Keep water out of a battery bay: this seal sits between a removable cover and the rim of the bay in a small boat.

Take the bay's centre as datum. The rim is a flat-topped wall 1.5 mm thick, running from 65 × 103 mm inside to 68 × 106 mm outside. At each end a post 7 mm wide, centred at y ±49 mm, comes up to the same level, and an M3 screw passes down into it. The cover's skirt leaves an opening of 69.8 × 107.8 mm for the seal. When the cover is down, its sealing face stands 2 mm above the rim and the posts.

The cover comes off at every battery change, and the seal must stay with it. Fresh water, spray and short capsizes, 0 to 45 °C. We build 3,000 boats a year.

A soft closed-cell sponge seals under the light pull of two hand screws and springs back after each opening. It is bought self-adhesive, so it stays in the cover, and is cut in one stroke of a steel-rule die.

The sheet is 3 mm thick. In the 2 mm gap it is squeezed by a third.

The ring fits the skirt's opening with 0.1 mm to spare on each side, which locates it, and is 3.2 mm wide. The 1.5 mm rim therefore meets it near the middle, with at least 0.8 mm of sponge on either side for play in the cover.

At each end a tab 9.6 mm wide covers the post, with a 3.4 mm hole for the screw. The post's top is thus sealed round its screw in the same plane as the rim, and the gasket stays one flat piece.

The part in FreeCAD (millimetres):

```python
"""Console gasket. Stuck to the sealing face of the console (the bay's cover), inside its skirt, and drawn at its free thickness: the coaming (the bay's rim) squeezes it by a third."""

import FreeCAD as App
import Part
from FreeCAD import Vector
from math import radians, sin, tan

WALL = 1.5
DRAFT = 1
FLOOR = 24
M3_CLEAR = 3.4
WELL_Y = -204
COAMING = 42
POST_Y = 49
GASKET_T, GASKET_SQUEEZE, GASKET_W, GASKET_TAB = 3, 1, 3.2, 9.6
GASKET_SEAT = COAMING + GASKET_T - GASKET_SQUEEZE
BOND_LINE = 0.1
CONSOLE_W = 73.5
CONSOLE_L = 111.5
SIDES = (-1, 1)


def slope(angle):
    return tan(radians(angle))


def rounded_outline(corners):
    """A face through corners (x, y, radius); a corner with no radius stays sharp."""
    points = [Vector(c[0], c[1], 0) for c in corners]
    bends = []
    for i, (x, y, *radius) in enumerate(corners):
        corner = points[i]
        r = radius[0] if radius else 0
        back = (points[i - 1] - corner).normalize()
        ahead = (points[(i + 1) % len(points)] - corner).normalize()
        half_angle = back.getAngle(ahead) / 2
        setback = r / tan(half_angle)
        middle = corner + (back + ahead).normalize() * (r / sin(half_angle) - r)
        bends.append((r, corner + back * setback, middle, corner + ahead * setback))
    edges = []
    for (r, start, middle, end), following in zip(bends, bends[1:] + bends[:1]):
        if r > 0:
            edges.append(Part.Arc(start, middle, end).toShape())
        edges.append(Part.LineSegment(end, following[1]).toShape())
    return Part.Face(Part.Wire(edges))


def mirrored(half):
    """The corners of one side, followed by those of the other."""
    return half + [(-x, *rest) for x, *rest in half[::-1] if x]


POSTS = [(0, WELL_Y + end * POST_Y) for end in SIDES]
CONSOLE_POSTS = [(x, y - WELL_Y) for x, y in POSTS]


def gasket_outlines():
    """The gasket's edge, which the console's skirt locates, and its window, with a tab over each post; counter-clockwise. The coaming lies under its middle."""
    inset = WALL + (GASKET_SEAT - FLOOR) * slope(DRAFT) + BOND_LINE
    x, y, tab = CONSOLE_W / 2 - inset, CONSOLE_L / 2 - inset, GASKET_TAB / 2
    half = [(tab, POST_Y - tab, tab - 0.2), (tab, y - GASKET_W, 1), (x - GASKET_W, y - GASKET_W, 1.5)]
    return mirrored([(x, -y, 1.3), (x, y, 1.3)]), mirrored([(a, -b, r) for a, b, r in half] + half[::-1])


edge, window = gasket_outlines()
gasket = rounded_outline(edge).extrude(Vector(0, 0, GASKET_T))
gasket = gasket.cut(rounded_outline(window).extrude(Vector(0, 0, GASKET_T)))
for x, y in CONSOLE_POSTS:
    gasket = gasket.cut(Part.makeCylinder(M3_CLEAR / 2, GASKET_T, Vector(x, y, 0)))

result = gasket
Part.show(result)
```
